Under the 3.2 mm plastic floor of a hood roof hangs a camera of 0.32 kg with a 46 mm round base, and this part backs the floor from inside so that weight, wind of about 5 N and handling knocks don't tear the screws out. From the base's centre, four M4 screws sit at ±12 mm both ways and the camera's lead goes up the middle with its 15 mm plug on. The floor is flat for 25 mm toward the hood's end, and a 5 mm drain hole, centred 19 mm that way and 26 mm down the slope, must stay open. The place is damp and salty; 200 a year.

Screw heads alone would press on small rings of plastic, so a plate spreads the load over the same area as the camera's base outside. It is laser cut from 3 mm aluminium 5052-H32 and anodised against the damp salt air.

It is 46 mm square. Toward the hood's end that leaves 2 mm before the floor curves up, and down the slope its edge stops 0.5 mm short of the drain hole, so this is about as large as a centred square can be.

The middle hole is 18 mm, so the 15 mm plug passes without being cut off and refitted. The four screw holes are 4.5 mm, and at least 5 mm of metal remains between them and the middle hole. The corners have 4 mm radii.

The model, in build123d:

```python
"""Camera backing. Spreads a knock on the camera over the roof's floor; the camera's plug passes its middle."""

from build123d import *

CLEAR = {2.5: 2.7, 3: 3.4, 4: 4.5, 6: 6.6, 12: 12.3}  # clearance holes by thread
PLATE_T = 3
GROMMET_D = 18
CAMERA_BASE_D = 46
BASE_SCREWS = (24, 24)


def grid(pitch, centre=(0, 0)):
    """The four corners of a hole pattern."""
    return [(centre[0] + i * pitch[0] / 2, centre[1] + j * pitch[1] / 2) for i in (-1, 1) for j in (-1, 1)]


size = (CAMERA_BASE_D, CAMERA_BASE_D)
thickness = PLATE_T
holes = [((0, 0), GROMMET_D), *[(place, CLEAR[4]) for place in grid(BASE_SCREWS)]]
centre = (0, 0)
corner = 4

with BuildPart() as part:
    with BuildSketch():
        with Locations(centre):
            RectangleRounded(size[0], size[1], corner)
        for place, diameter in holes:
            with Locations(place):
                Circle(diameter / 2, mode=Mode.SUBTRACT)
    extrude(amount=thickness)

result = part.part
```
